This is the large wheel of a toy quadcopter's rotor drive. It turns the rotor shaft and hangs under the arm, where every gram counts. Heights are from the underside of the shaft's collar.

- Shaft: knurled to 3.1 mm for 3.2 mm below the collar, which is 4.6 mm across. The wheel goes on from the shaft's lower end and must stop at the collar.
- Mating pinion: brass, 9 teeth, module 0.3, 20 degrees, shift +0.35, running from 0.45 above to 2.75 below the datum. Its axis is 10.83 mm away; the ratio is 7:1.
- The pinion is in place first, and the wheel is slid up into mesh.
- Torque is 5.7 mN m at full throttle and 19 mN m at worst, at up to 7,100 rpm, without grease.
- Room: radius 10.5 mm, and 4.3 mm below the datum.
- Quantity: 400,000 a year.

Seven times nine gives 63 teeth, shifted by -0.35 to suit the pinion and thinned by 0.07 mm for backlash. Acetal runs dry on brass, and moulding gives finished teeth at this number.

The worst tooth force is 19 / 9.45 = 2.0 N. On a 2.2 mm face at module 0.3, with a form factor of about 0.27 for a tooth thinned by shift and backlash, that bends the tooth with roughly 11 MPa, which is mild for acetal.

The rest is made light. The web is 0.9 mm, midway in the face, with five 3.8 mm holes.

The hub needs more length than the teeth to hold the knurl, so it runs 0.8 mm further down, 3.0 mm in all. Its bore is 3.01 mm, into which the knurl bites. The upper face leads in assembly, so both the bore's mouth and the teeth's ends are chamfered there.

The part in FreeCAD (millimetres):

```python
"""Main gear. z = 0 is the underside of the teeth, 2.2 below the underside of the shaft's collar.
GEAR_Z (that same underside) and SHAFT_Z (the shaft's lower end) count from the seam of the toy's shells, 8.2 above the underside of the collar."""

import math
import FreeCAD as App
import Part
from FreeCAD import Vector

KNURL_BITE = 0.09
LEAD = 0.3  # lead-in chamfers
MODULE = 0.3
GEAR_TEETH = 63
SHIFT = 0.35
BACKLASH = 0.07
GEAR_Z, GEAR_FACE, GEAR_HUB, GEAR_HOLES = -10.4, 2.2, 5.4, (5, 5.6, 3.8)  # holes: count, radius, diameter
SHAFT_Z = -11.4
KNURL_D = 3.1
GEAR_HUB_Z = SHAFT_Z + 0.2


def post(x, y, d, root, tip, draft):
    """A round boss or core pin, d across at its tip and drafted toward its root."""
    base, way, high = Vector(x, y, root), Vector(0, 0, tip - root), abs(tip - root)
    if draft:
        return Part.makeCone(d / 2 + draft * high, d / 2, high, base, way)
    return Part.makeCylinder(d / 2, high, base, way)


def lead_in(x, y, d, z, way):
    """The chamfer at the mouth, at z, of a hole that runs that way along z."""
    return post(x, y, d - 0.1, z - way * 0.1, z + way * (LEAD + 0.05), 1)


def teeth(count, shift, backlash):
    """An involute wheel's outline, 20 degrees, with a tooth on +x."""
    pitch, angle = MODULE * count / 2, math.radians(20)
    base, tip, root = pitch * math.cos(angle), pitch + MODULE * (1 + shift), pitch - MODULE * (1.25 - shift)

    def involute(r):
        a = math.acos(base / r)
        return math.tan(a) - a

    def half(r):
        thickness = MODULE * (math.pi / 2 + 2 * shift * math.tan(angle)) - backlash
        return thickness / (2 * pitch) + involute(pitch) - involute(r)

    def at(r, a):
        return Vector(r * math.cos(a), r * math.sin(a), 0)

    middle, step, edges = (root + tip) / 2, 2 * math.pi / count, []
    for k in range(count):
        a = k * step
        rising = [at(r, a - half(r)) for r in (root, middle, tip)]
        falling = [at(r, a + half(r)) for r in (tip, middle, root)]
        edges += [
            Part.Arc(*rising).toShape(),
            Part.LineSegment(rising[-1], falling[0]).toShape(),
            Part.Arc(*falling).toShape(),
            Part.LineSegment(falling[-1], at(root, a + step - half(root))).toShape(),
        ]
    return Part.Face(Part.Wire(edges))


def make_main_gear():
    count, radius, hole = GEAR_HOLES
    web = 0.9
    gear = teeth(GEAR_TEETH, -SHIFT, BACKLASH).extrude(Vector(0, 0, GEAR_FACE))
    gear = gear.common(post(0, 0, MODULE * (GEAR_TEETH + 2 - 2 * SHIFT) - 2 * LEAD, 0, GEAR_FACE, 1))  # the teeth's ends slide into mesh
    for z in (0, (GEAR_FACE + web) / 2):
        gear = gear.cut(Part.makeCylinder(MODULE * GEAR_TEETH / 2 - 1.4, (GEAR_FACE - web) / 2, Vector(0, 0, z)))
    bottom = GEAR_HUB_Z - GEAR_Z
    gear = gear.fuse(post(0, 0, GEAR_HUB, bottom, GEAR_FACE, 0)).removeSplitter()
    for k in range(count):
        a = 2 * math.pi * k / count
        gear = gear.cut(Part.makeCylinder(hole / 2, GEAR_FACE + 2, Vector(radius * math.cos(a), radius * math.sin(a), -1)))
    gear = gear.cut(Part.makeCylinder((KNURL_D - KNURL_BITE) / 2, GEAR_FACE - bottom + 2, Vector(0, 0, bottom - 1)))
    return gear.cut(lead_in(0, 0, KNURL_D - KNURL_BITE, GEAR_FACE, -1))


result = make_main_gear()
Part.show(result)
```
